Instruments are screwed to a bench inside a survey boat. Beneath the bench skin lies an aluminium strip, 86 x 28 mm, with two M6 rivet nuts 60 mm apart. Design the piece that holds this strip up from the hull's bottom.

From the strip's underside, the hull's flat inner face is 63.6 mm down. The nut bodies are 9 mm across and hang 14.7 mm below the strip, on its centre line, and the support must stand on that same line. It will be bonded at both ends; hull and bench are ASA.

The full 35 kg payload rests on four such supports. Its centre may lie 15 mm off the middle, so at 3 g allow 310 N downward on each. Nobody can reach the piece once the boat is closed.

The load comes straight down the nuts' own line, so the bearer has to stand there and make way for them. It is a rectangle of 6 mm ASA plate, 86 mm long and 63.5 mm high, which leaves 0.1 mm for glue. It is routed, since ASA melts under a laser and gives off hydrogen cyanide, and bonded on edge. ASA matches the hull in expansion and glues to it.

Two notches, 14 mm wide and 17 mm deep, clear each nut by 2.5 mm at the sides and 2.3 mm below. Their inner corners have a 4 mm radius so that no crack starts there.

The top keeps 58 mm of contact: 310 N on 58 x 6 mm is 0.9 MPa. Even as a pinned strut 63.5 mm tall and only 58 mm wide throughout, with a modulus of 2,000 MPa, the plate would buckle at over 5 kN, so it needs no ribs.

The part in build123d (millimetres):

```python
"""Aft bearer."""

from build123d import *

HULL_WALL = 4
CHANNEL_ROOF = 98
ROOF_TOP = CHANNEL_ROOF + HULL_WALL
BENCH_BOND = 0.6
BENCH_Z = ROOF_TOP + BENCH_BOND
PAYLOAD_NUTS = (150, 60)
PAYLOAD_STRIP_L = 86
BEARER_T = 6
BEARER_NOTCH = (14, 17)
BEARER_KNEE = 15
AFT_BEARER_FOOT = (36.1, 36.1, 36.1)
BACKING_T = 3
foot = AFT_BEARER_FOOT

half, heights = PAYLOAD_STRIP_L / 2, [z - BENCH_Z + BACKING_T for z in foot]
with BuildPart() as bearer:
    with BuildSketch():
        Polygon((-half, 0), *zip((-half, BEARER_KNEE - half, half), heights), (half, 0), align=None)
        with GridLocations(PAYLOAD_NUTS[1], 1, 2, 1):
            RectangleRounded(BEARER_NOTCH[0], 2 * BEARER_NOTCH[1], 4, mode=Mode.SUBTRACT)
    extrude(amount=BEARER_T)

result = bearer.part
```
